This bracket joins the elbow hinge of a space station robotic arm to the electronics box at the start of its forearm. One is needed a year.

Datum: x runs along the forearm's axis, y = 0 on that axis. The elbow axis is parallel to z, at x = 0, y = 195 mm.

- Hinge side: a flat face 136 wide and 203 high, 175 from the elbow axis, its normal slanted 36.5° to x. It has a 60 mm centring bore, four M10 screws on an 84 mm square that reach 18 mm into the bracket, and two 8 mm dowels 96 apart.
- Box side: a face at x = 355 with a 156 mm centring bore, eight M8 screws and two 8 mm dowels on a 180 mm circle.
- Cables pass from face to face.
- An M8 screw at x = 270, y = 104, along z, holds a lifting post.
- Load: 735 N m about the elbow axis, or 5.1 kN m across it from a spacewalker's pull.
- Vacuum; mass matters.

The two faces are neither in line nor parallel, and only one bracket is made a year, so I mill it from a block of 6061-T6. A deep pocket from each side leaves a 5 mm web between two side walls 204 mm high. The slanted face can then be cut on an angle plate.

The large load bends the bracket across the elbow's plane. Near the box the side walls are about 7 and 8 mm thick, which gives 15 × 204² / 6 = 104,000 mm³ and about 49 MPa. The outer wall is thinnest beside the hinge, at 5.4 mm.

As the hinge face is slanted, the same load also twists it on its neighbour, with 5.1 × sin 36.5° = 3.0 kN m. Four M10 screws at 19.6 kN, 59 mm from the middle and with a friction of 0.15, hold only 0.7 kN m. The rest would put 24 kN on each dowel, which is 480 MPa in shear and 380 MPa on the aluminium: too much. So a 0.2 mm diamond-coated friction shim (friction 0.5) goes between the two faces. It holds 2.3 kN m, and leaves 7.3 kN on each dowel, or 145 MPa in shear and about 115 MPa on the aluminium. I mill the slanted face 0.2 mm back, to 175.2 from the elbow axis, so that the shim's outer side lies at 175. The shim is notched where the cables turn off along the hinge's face, as its diamonds would chafe them. Under it both faces stay free of paint and anodising, which I also ask of the hinge's designer.

The hinge wall is 26 mm thick, so the M10 screws have full thread for the 17.8 mm that they reach past the shim. The box wall is 23 mm, for 16.5 mm of M8 thread. Spigots 3 mm high centre both neighbours, and dowels clock them. Cables go through a 44 mm hole, a 52 mm hole in the web and a 140 mm opening toward the box. A 30 mm boss, merged with the inner wall, takes the lifting post's thread.

CAD program (CadQuery, mm):

```python
"""Yoke bracket."""

import math
import cadquery as cq

WRIST = 340  # yaw axis to pitch axis
ELBOW_OFFSET = 195  # the elbow axis lies inside both limbs, so that they fold side by side
ELBOW_RANGE = (-176, 30)
ELBOW_SLANT = -sum(ELBOW_RANGE) / 4  # of each bracket; it centres the hinge in the elbow's range
PITCH = {8: 1.25}
LEAD_IN = 0.6
PILOT_PLAY = 0.08
PIN_PRESS = 0.02  # of a dowel, in the piece that keeps it
PILOT_H = 3
PAD_X = 165
BRIDGE_X = WRIST - PAD_X
BRIDGE_W = 136
FRICTION_SHIM_T = 0.2  # between the slanted face and the hinge; the face is set back by it
FACE_BOLTS, FACE_PILOT, FACE_BORE = 84, 60, 44  # the bolted face between two units: square of M10, pilot, cable hole
FACE_PINS = (48, 2, 0)  # its two dowels
BOX_L = 330
ELBOW_BOX_X = 520
BOX_PILOT, BOX_SCREWS, BOX_PINS = 156, (90, 8, 22.5), (90, 2, 90)
BRACKET_H, BRACKET_WALL, BRACKET_END, BRACKET_WEB = 204, 8, 23, 5
HOIST_AT = (270, 104)
HOIST_POST_D = 30
FITTING_NECK_D = 148


def circle(plane, pattern):
    """The places of a bolt circle (radius, count, first angle)."""
    radius, count, first = pattern
    return cq.Workplane(plane).polarArray(radius, first, 360, count)


def drilled(body, places, diameter, depth):
    """Holes that go down from each place."""
    return body.cut(places.circle(diameter / 2).extrude(-depth, combine=False))


def tapped(body, places, size, depth):
    """Blind threads, drilled three pitches deeper."""
    body = drilled(body, places, size, depth)
    return drilled(body, places, round(size - PITCH[size], 1), depth + 3 * PITCH[size])


def reamed(body, places, dowel, depth):
    """Blind dowel holes, drilled a little deeper than the reamer goes."""
    body = drilled(body, places, dowel - PIN_PRESS, depth)
    return drilled(body, places, dowel - 0.2, depth + 1)


def pilot(body, plane, seat):
    """A spigot with a lead-in, for a seat of this diameter."""
    radius = (seat - PILOT_PLAY) / 2
    spigot = cq.Workplane("XY").circle(radius).extrude(PILOT_H).edges(">Z").chamfer(LEAD_IN)
    return body.union(spigot.val().moved(cq.Location(plane)))


def bracket_face(reach):
    """The slanted face of an elbow bracket in the limb's frame, looking toward the hinge."""
    angle = math.radians(180 - ELBOW_SLANT)
    c, s = math.cos(angle), math.sin(angle)
    return cq.Plane(origin=(-reach * c, ELBOW_OFFSET - reach * s, 0), xDir=(-s, c, 0), normal=(c, s, 0))


def bracket_outline(reach, end, side=0, slanted=0, square=0):
    """Its six corners; with the three walls given, the four of its pocket."""
    face = bracket_face(reach)
    near = [face.toWorldCoords((way * (BRIDGE_W / 2 - side), 0, -slanted)) for way in (1, -1)]
    near = [(point.x, point.y) for point in near]
    far = [(end - square, way * (BRACKET_H / 2 - side)) for way in (-1, 1)]
    if side:
        return [near[0], far[0], far[1], near[1]]
    return [near[0], (end - 24, far[0][1]), *far, (end - 24, far[1][1]), near[1]]


def make_elbow_bracket(reach, end):
    """Sets the limb off the elbow axis."""
    face = bracket_face(reach)
    back = cq.Plane(origin=(end, 0, 0), xDir=(0, 1, 0), normal=(1, 0, 0))
    hoist_seat = cq.Plane(origin=(*HOIST_AT, -BRACKET_H / 2), xDir=(1, 0, 0), normal=(0, 0, -1))
    wall = 26

    bracket = (
        cq.Workplane("XY")
        .workplane(offset=-BRACKET_H / 2)
        .polyline(bracket_outline(reach, end))
        .close()
        .extrude(BRACKET_H)
    )

    corners = bracket_outline(reach, end, BRACKET_WALL, wall, BRACKET_END)
    pocket = (
        cq.Sketch()
        .polygon([*corners, corners[0]])
        .push([cq.Location(cq.Vector(*HOIST_AT, 0), cq.Vector(0, 0, 1), 90)])
        .circle(HOIST_POST_D / 2, mode="s")
        .reset()
        .vertices()
        .fillet(10)
        .reset()
    )
    for side in (-1, 1):
        bracket = bracket.cut(
            cq.Workplane("XY")
            .workplane(offset=side * BRACKET_WEB / 2)
            .placeSketch(pocket)
            .extrude(side * BRACKET_H)
        )

    centre = face.toWorldCoords((0, 0, -wall - 26))
    web = cq.Workplane("XY", origin=(centre.x, centre.y, BRACKET_WEB / 2))
    bracket = drilled(bracket, web, 52, BRACKET_WEB)

    bracket = pilot(bracket, back, BOX_PILOT)
    bracket = drilled(
        bracket, cq.Workplane(back).workplane(offset=PILOT_H), FITTING_NECK_D - 8, PILOT_H + BRACKET_END + 1
    )
    bracket = tapped(bracket, circle(back, BOX_SCREWS), 8, 16.5)
    bracket = reamed(bracket, circle(back, BOX_PINS), 8, 8)

    bracket = pilot(bracket, face, FACE_PILOT)
    bracket = tapped(bracket, cq.Workplane(hoist_seat), 8, 18)
    bracket = reamed(bracket, circle(face, FACE_PINS), 8, 8)
    bracket = drilled(bracket, cq.Workplane(face).workplane(offset=PILOT_H), FACE_BORE, PILOT_H + wall + 14)
    return drilled(bracket, cq.Workplane(face).rarray(FACE_BOLTS, FACE_BOLTS, 2, 2), 10, wall + 4)


result = make_elbow_bracket(BRIDGE_X + FRICTION_SHIM_T, ELBOW_BOX_X - BOX_L / 2)
```
